A status light on the circuit board inside a toy drone must be seen from behind. Design the window pane for it.

The tail wall is 1.2 mm thick and nearly flat. Its opening starts at the wall's lower rim and is 12 mm high. It narrows evenly from 12.9 mm wide at the rim to 11.2 at the top, where the corners have a radius of 1 mm. Another shell closes the rim from below after the pane is in. The pane slides in from the open rim and must not be pushed out or in by a finger. It should lie no higher than the outer surface. There is free room behind the wall. We build 100,000 drones a year, and they fly in dry weather only.

Light has to pass and fingers will press, so I choose clear polycarbonate, moulded in a plain two-part mould.

The pane is 1.2 mm thick and fills the opening. With a glue film of 0.1 mm behind the wall, its face ends 0.1 mm below the outside. It stops 0.1 mm short of the opening's top and starts 0.4 mm above the rim, clear of the shell that closes it. The sides taper just as the opening does, so the pane's foot is 12.64 mm wide where the opening has 12.86, which leaves 0.1 mm free a side. A faster taper, to a foot of 13.0 mm, would be about 0.07 mm a side oversize there. The pane would jam 0.9 mm too low, with its foot 0.5 mm below the rim and in the way of the other shell, unless it were forced home and strained the wall.

A flange round the pane reaches at least 1.2 mm behind the wall at the sides and top. It takes the glue and keeps the pane from being pulled outward. The flange is a frame 1 mm deep, hollow in the middle, so the light crosses only the 1.2 mm pane and no thick block has to cool in the mould.

The model, in build123d:

```python
"""Tail lens."""

import math
from functools import cache
from build123d import *

WALL = 1.2
GAP = 0.1
ARC = -1  # marks the middle point of an arc in an outline; a positive third number rounds that corner
TAIL_LENS, TAIL_FLANGE = (12, 12), 1.2  # width and height of the tail light's window


def both(points):
    """Points of the left side, and their twins on the right."""
    return [*points, *[(-p[0], *p[1:]) for p in reversed(points) if p[0]]]


def corners_of(points):
    """Each corner with the directions to its two neighbours, and its mark."""
    for before, here, after in zip(points[-1:] + points[:-1], points, points[1:] + points[:1]):
        corner = Vector(here[:2])
        yield corner, (Vector(before[:2]) - corner).normalized(), (Vector(after[:2]) - corner).normalized(), (*here, 0)[2]


def outline(points, plane=Plane.XY):
    nodes = []
    for corner, back, ahead, mark in corners_of(points):
        if mark > 0:
            half = math.radians(back.get_angle(ahead)) / 2
            run, sag = mark / math.tan(half), mark / math.sin(half) - mark
            nodes += [(corner + back * run, False), (corner + (back + ahead).normalized() * sag, True), (corner + ahead * run, False)]
        else:
            nodes.append((corner, mark == ARC))
    with BuildSketch(plane) as sketch:
        with BuildLine():
            for (start, on_arc), (middle, is_arc), (end, _) in zip(nodes, nodes[1:] + nodes[:1], nodes[2:] + nodes[:2]):
                if is_arc:
                    ThreePointArc(start, middle, end)
                elif not on_arc:
                    Line(start, middle)
        make_face()
    return sketch.sketch


def prism(points, start, end, plane=Plane.XY):
    with BuildPart() as solid:
        extrude(outline(points, plane.offset(start)), end - start, dir=plane.z_dir)
    return solid.part


def tail_window(grow=0, foot=-2):
    """Wherever its foot lies, its sides lean by 1 in 14, as the opening's do."""
    half, height = TAIL_LENS[0] / 2 + grow, TAIL_LENS[1] + grow
    return both([(half - 0.4 + (height - foot) / 14, foot), (half - 0.4, height, 1)])


@cache
def make_tail_lens():
    """Its flange is glued to the inside of the tail wall."""
    with BuildPart() as lens:
        add(prism(tail_window(-GAP, 0.4), 0, WALL))
        add(prism(tail_window(TAIL_FLANGE, 0.4), -1, 0))
        add(prism(tail_window(-WALL, 0.4 + WALL), -1, 0), mode=Mode.SUBTRACT)
    return lens.part


result = make_tail_lens()
```
